Each arm of a small toy robot turns on a pin that joins it to the chest, 400,000 a year, and the pin must bear a 67 N pull along its axis and 0.45 N m of prying. From the inner face of the chest wall, a rib stands 1.7 mm inward with a space 8 mm across between them, the wall's outside is at 3.35 mm, and the arm begins at 3.5 mm with a post 6.8 mm across that can be bored 7.6 mm deep; wall and post are bored to suit the pin. The chest closes round the pin in two halves, a bought rubber ring of 4.5 × 1 mm in the wall gives the friction that holds the arm's pose, and the arm must be fixed to the pin at one set angle.

Prying decides this part. The ring's 4.5 mm bore and the 6.8 mm post suggest a shank of 4.6 mm, which leaves the post a wall of about 1 mm. With a 1.6 mm core the shank's section modulus is 9.4 mm³, so 0.45 N m gives 48 MPa. That is too much for ABS over time but suits nylon with 30% glass.

The shank stays round and without a step for the first 2.5 mm inside the arm, where it bends most. Only then does a flat begin, 1.6 mm from the axis; it sets the arm's angle, and its step sets the depth. The shank is glued in.

The head, 7.6 by 1.6 mm, fits between wall and rib with 0.1 mm of play, so both share the tilt. A 0.4 mm fillet eases the corner under it. The core keeps the moulded walls near 1.5 mm, except under the flat, where 0.9 mm is left.

The model, in CadQuery:

```python
"""Shoulder pin. Its head is trapped between the torso's halves; z = 0 is the face of the head"""

import math
import cadquery as cq

DRAFT = 0.7
LEAD_IN = 0.3
SHOULDER_X = 15.3
SHOULDER_INSIDE = 11.9
JOURNAL_D = 4.6
JOURNAL_HEAD_D = 7.6
JOURNAL_HEAD_T = 1.6
SHANK_FLAT = 1.6
SHANK_ROUND = 2.5
SHANK_L = 7
SOCKET_X = SHOULDER_X + 0.15


def pin(d, start, end):
    """A round boss or hole of diameter d at start."""
    length = end - start
    return cq.Workplane(
        obj=cq.Solid.makeCone(
            d / 2,
            d / 2 - length * math.tan(math.radians(DRAFT)),
            length,
            cq.Vector(0, 0, start),
            cq.Vector(0, 0, 1),
        )
    )


def shank():
    """The shoulder pin's end, from z = 0 at the socket's mouth: round where it bends most, then with a flat toward +y, whose step sets its depth."""
    top = SHANK_L + 1
    lean = (top - SHANK_ROUND) * math.tan(math.radians(DRAFT))
    flat = (
        cq.Workplane("YZ")
        .polyline([(SHANK_FLAT, SHANK_ROUND), (6, SHANK_ROUND), (6, top), (SHANK_FLAT - lean, top)])
        .close()
        .extrude(5, both=True)
    )
    return pin(JOURNAL_D, 0, SHANK_L).cut(flat)


journal = SOCKET_X - SHOULDER_INSIDE
stub = (
    cq.Workplane("XY")
    .circle(JOURNAL_HEAD_D / 2)
    .extrude(-JOURNAL_HEAD_T)
    .faces("<Z")
    .edges()
    .chamfer(0.4)
    .union(cq.Workplane("XY").circle(JOURNAL_D / 2).extrude(journal))
    .edges(cq.selectors.BoxSelector((-3, -3, -0.1), (3, 3, 0.1), boundingbox=True))
    .fillet(0.4)
    .union(shank().translate((0, 0, journal)))
    .faces(">Z")
    .edges()
    .chamfer(LEAD_IN)
    .cut(pin(1.6, -JOURNAL_HEAD_T, journal + SHANK_L - 1.5))
)

result = stub
```
